The plunger of a glass syringe must be clamped to its holder, and freed again, by turning a knob. This part does the gripping. Positions run back from the front face of a polished steel ring; ahead of it they are negative.

- Plunger button: steel, 7.4 mm across and 2.5 mm thick, rear face at -1.5 mm. It enters from the front and pushes back with up to 3.9 N.
- Steel ring: a cone of 18° half angle, 9.18 mm wide at 0, leads into an 8.7 mm bore that ends at 6.5 mm.
- Carrier: a bore narrowing to 8.6 mm, closed at 16.5 mm by a 3 mm wall with a 5.6 mm square hole.
- Draw bolt: M3, hexagon head 5.5 mm across flats and 2 mm thick, its rear face at 13.5 mm. It pulls with up to 100 N, must not turn, and must push the part forward when the knob is slackened.
- Ethanol wipes, room temperature.
- 2,000 pieces a year.

The part has to spring at one end and hold a bolt at the other. Acetal does both: it flexes repeatedly and slides on polished steel. In the mould, the core carries blades that form the slits.

Two crossed slits, 14 mm long, leave four fingers with walls of about 0.9 mm. Their bore is 7.36 mm, so they touch the button before they are tightened. Behind it a shoulder 0.28 mm wide takes the push, so dispensing does not depend on friction. Outside, a 9.5 mm head runs into an 18° cone that matches the ring; drawing it in closes the fingers.

The bolt's head is pressed into a hexagonal pocket. It therefore cannot turn, and a push on the slackened knob drives the collet out of its cone. Plain flats would not make that sure: a standard M3 head may measure anything from 5.32 to 5.5 mm, and in a pocket 5.42 to 5.46 mm across flats the smallest is loose by 0.1 mm and slides forward without the collet. Each flat therefore has a crush rib 0.4 mm wide, with 5.2 mm between opposite ribs, 0.12 mm less than the smallest head and 0.3 mm less than the largest. Round the head the flats themselves are 5.52 to 5.56 mm apart, so that even the largest leaves the ribs room to crush. The head bears on its washer face, which may be only 4.57 mm across, round a 3.3 mm hole. The pocket's floor thus carries 100 N on about 8 mm², or 13 MPa, which acetal bears.

At the rear, a 5.4 mm square slides in the carrier's hole and stops rotation. The shoulder before it stands 1 mm from the wall, which is the travel left for tightening.

CAD program (CadQuery, mm):

```python
"""Collet. Four fingers round the plunger button; the draw bolt's head is pressed into the hexagon, so that the slack knob pushes it out of its cone, and the square keeps it from turning.
Z runs back from the collet's front face, which lies 4.5 mm ahead of the steel ring's. BUTTON_X and COLLET_X are places along the whole holder, where the ring's front face is at 94."""

from math import cos, radians, tan
import cadquery as cq

BUTTON_X = 90
BUTTON_D = 7.4
BUTTON_T = 2.5
DRAFT = tan(radians(1))
RIB_DRAFT = tan(radians(0.6))
NOSE_BORE = 8.7
CRUSH_GAP, CRUSH_W = 5.2, 0.4  # between opposite crush ribs, and the width of each
COLLET_X, COLLET_R, COLLET_HEAD, COLLET_CONE, COLLET_L, SLIT, SLIT_L, SQUARE = 89.5, 4.75, 4, 18, 20, 1.2, 14, 5.4


def rib(length, width, root, tip):
    """A rib or pocket of these sizes at its tip, with draft toward its root."""
    grow = 2 * RIB_DRAFT * abs(root - tip)
    return (
        cq.Workplane("XY", origin=(0, 0, root))
        .rect(length + grow, width + grow)
        .workplane(offset=tip - root)
        .rect(length, width)
        .loft(ruled=True)
    )


def peg(d, root, tip, draft):
    """A round boss or hole of diameter d at its tip."""
    height = tip - root
    return cq.Workplane(obj=cq.Solid.makeCone(d / 2 + draft * height, d / 2, height, cq.Vector(0, 0, root), cq.Vector(0, 0, 1)))


neck, grip, depth = NOSE_BORE / 2 - 0.05, BUTTON_D / 2 - 0.02, BUTTON_X + BUTTON_T - COLLET_X

collet = (
    cq.Workplane("XZ")
    .polyline([
        (grip + 0.3, 0), (COLLET_R - 0.05, 0), (COLLET_R, COLLET_HEAD),
        (neck, COLLET_HEAD + (COLLET_R - neck) / tan(radians(COLLET_CONE))), (neck - 0.15, COLLET_L),
        (0, COLLET_L), (0, SLIT_L + 0.3), (3.3, SLIT_L + 0.3), (3.4, depth), (grip, depth), (grip, 0.5),
    ])
    .close()
    .revolve(360, (0, 0, 0), (0, 1, 0))
)
square = cq.Workplane("XY", origin=(0, 0, COLLET_L - 1)).rect(SQUARE, SQUARE).extrude(4)
hexagon = (
    cq.Workplane("XY", origin=(0, 0, SLIT_L))
    .polygon(6, 2 * 2.8 / cos(radians(30)))
    .extrude(COLLET_L - 2 - SLIT_L, taper=0.6)
)
# The flats clear the largest standard head; a crush rib on each grips the smallest, and ramps up ahead of it
crush_rib = (
    cq.Workplane("XZ")
    .polyline([
        (CRUSH_GAP / 2, COLLET_L - 1), (CRUSH_GAP / 2, COLLET_L - 4),
        (CRUSH_GAP / 2 + 0.3, SLIT_L), (CRUSH_GAP / 2 + 0.3, COLLET_L - 1),
    ])
    .close()
    .extrude(CRUSH_W / 2, both=True)
)
for turn in range(30, 390, 60):
    hexagon = hexagon.cut(crush_rib.rotate((0, 0, 0), (0, 0, 1), turn))
collet = collet.union(square).cut(hexagon).cut(peg(3.1, COLLET_L - 3, COLLET_L + 4, DRAFT))
for turn in (-20, 70):
    collet = collet.cut(rib(12, SLIT, -1, SLIT_L).rotate((0, 0, 0), (0, 0, 1), turn))

result = collet
```
